A sleeve carries a welding robot's forearm from its twist reducer through a fixed tube. Datum: the floor of the recess in the reducer's output, forward positive.
- Output: the recess is 46 across and 3 deep; six M4 on a 36 circle; a 4 mm dowel on it.
- Bearing 60 × 78 × 10 from 115 to 125; its inner ring must float.
- Lip seal for a 68 mm shaft, from 129 to 136; the fixed tube, bored 70, ends at 137.
- Forearm: face at 147, 56 × 4 spigot, eight M5 at radius 49, a 4 mm dowel, and a 4 mm zero pin.
- Inside: four leads, in a 17 mm guide tube glued in at the reducer end, then spreading out.
- Load: 44 N m of torque and 70 N m of bending at the bearing.
- 400 a year.

A seal runs on this part and a bearing ring slides on it, so it needs a steel surface. I turn it from C45 and grind the seats and the forward pilot true to each other.

The leads want a wide bore: 48 inside and 56 outside leaves a 4 mm wall. Its section modulus is 7.9 cm³, so 70 N m gives 9 MPa.

At the reducer end a 9 mm wall takes the M4 screws, the dowel and the guide tube's 17.03 seat. The bearing seat is 59.99, a sliding fit, and its shoulder stands 1 beyond the bearing, so the ring can float. The seal's surface follows at 68, with a sloped edge that spares the lip.

The front flange is 110 across and 9 thick, tapped for the forearm, and clears the fixed tube by 1.

The part in CadQuery (millimetres):

```python
"""J4 sleeve. The floor of the reducer's recess lies at y = -109, and forward is -y."""

import math
import cadquery as cq

LEAD_IN = 0.5
EDGE_BREAK = 0.3  # on the cut edges that a hand meets
PILOT_PLAY = 0.04  # off the diameter of every spigot
EASY = 0.01  # play of a bearing ring that floats: g6 on a shaft, H7 in a housing
DOWEL_TIGHT = 0.01
CLEAR = {3: 3.4, 4: 4.5, 5: 5.5, 6: 6.6, 8: 9, 10: 11, 12: 13.5, 16: 18}


def polar(r, angle):
    return r * math.cos(math.radians(angle)), r * math.sin(math.radians(angle))


J4_OUT_Y = -109
J4_OUT_PILOT = 46
J4_OUT_CIRCLE = 36
TUBE_SCREWS = [polar(49, 90 * k + a) for k in range(4) for a in (30, 60)]
COLLAR_R = 55
J4_BEARING, J4_BEARING_Y = (60, 78, 10), -224  # 6812; its inner ring floats on the sleeve, 1 short of the shoulder
SLEEVE_SEAT, SLEEVE_SHOULDER = J4_BEARING[0] - EASY, J4_BEARING_Y - J4_BEARING[2] - 1
J4_SEAL = (68, 82, 7)
SLEEVE_Y = -256
SLEEVE_FLANGE = 9
SLEEVE_BORE = 48
SLEEVE_WALL = 9
SLEEVE_PILOT = 56
GUIDE_SEAT = 17.03
J4_ZERO = [polar(49, 135)]  # a 4 mm pin through the forearm's and the sleeve's flanges into the fixed tube sets the J4 zero


def sleeve_section():
    """The sleeve's half section, as (radius, y)."""
    c, flange, seat, pilot = LEAD_IN, SLEEVE_Y + SLEEVE_FLANGE, SLEEVE_SEAT / 2, (J4_OUT_PILOT - PILOT_PLAY) / 2
    shoulder, floor = SLEEVE_SHOULDER, J4_OUT_Y - SLEEVE_WALL
    return [
        (GUIDE_SEAT / 2, J4_OUT_Y),
        (pilot - c, J4_OUT_Y),
        (pilot, J4_OUT_Y - c),
        (pilot, J4_OUT_Y - 4),
        (seat - 2, J4_OUT_Y - 4),
        (seat - 2, J4_BEARING_Y + 6),
        (seat, J4_BEARING_Y + 2),
        (seat, shoulder),
        (J4_SEAL[0] / 2 - 1.5, shoulder),
        (J4_SEAL[0] / 2, shoulder - 3),
        (J4_SEAL[0] / 2, flange),
        (COLLAR_R - EDGE_BREAK, flange),
        (COLLAR_R, flange - EDGE_BREAK),
        (COLLAR_R, SLEEVE_Y + EDGE_BREAK),
        (COLLAR_R - EDGE_BREAK, SLEEVE_Y),
        (SLEEVE_PILOT / 2 + c, SLEEVE_Y),
        (SLEEVE_PILOT / 2, SLEEVE_Y + c),
        (SLEEVE_PILOT / 2, SLEEVE_Y + 5),
        (SLEEVE_BORE / 2, SLEEVE_Y + 5),
        (SLEEVE_BORE / 2, floor),
        (GUIDE_SEAT / 2, floor),
    ]


sleeve = cq.Workplane("XY").polyline(sleeve_section()).close().revolve(360, (0, 0, 0), (0, 1, 0))

# flange: M5 taps, dowel and zero pin
flange_face = cq.Workplane("XZ", origin=(0, SLEEVE_Y, 0))
sleeve = (
    sleeve.copyWorkplane(flange_face)
    .pushPoints(TUBE_SCREWS)
    .circle(5 / 2)
    .cutBlind(-SLEEVE_FLANGE)
    .copyWorkplane(flange_face)
    .pushPoints([polar(49, 45)])
    .circle((4 - DOWEL_TIGHT) / 2)
    .cutBlind(-SLEEVE_FLANGE)
    .copyWorkplane(flange_face)
    .pushPoints(J4_ZERO)
    .circle(4 / 2)
    .cutBlind(-SLEEVE_FLANGE)
)

# end wall on the reducer: M4 clearance holes and dowel
output_face = cq.Workplane("XZ", origin=(0, J4_OUT_Y, 0))
sleeve = (
    sleeve.copyWorkplane(output_face)
    .polarArray(J4_OUT_CIRCLE / 2, 30, 360, 6)
    .circle(CLEAR[4] / 2)
    .cutBlind(SLEEVE_WALL)
    .copyWorkplane(output_face)
    .pushPoints([(J4_OUT_CIRCLE / 2, 0)])
    .circle((4 - DOWEL_TIGHT) / 2)
    .cutBlind(SLEEVE_WALL)
)

result = sleeve
```
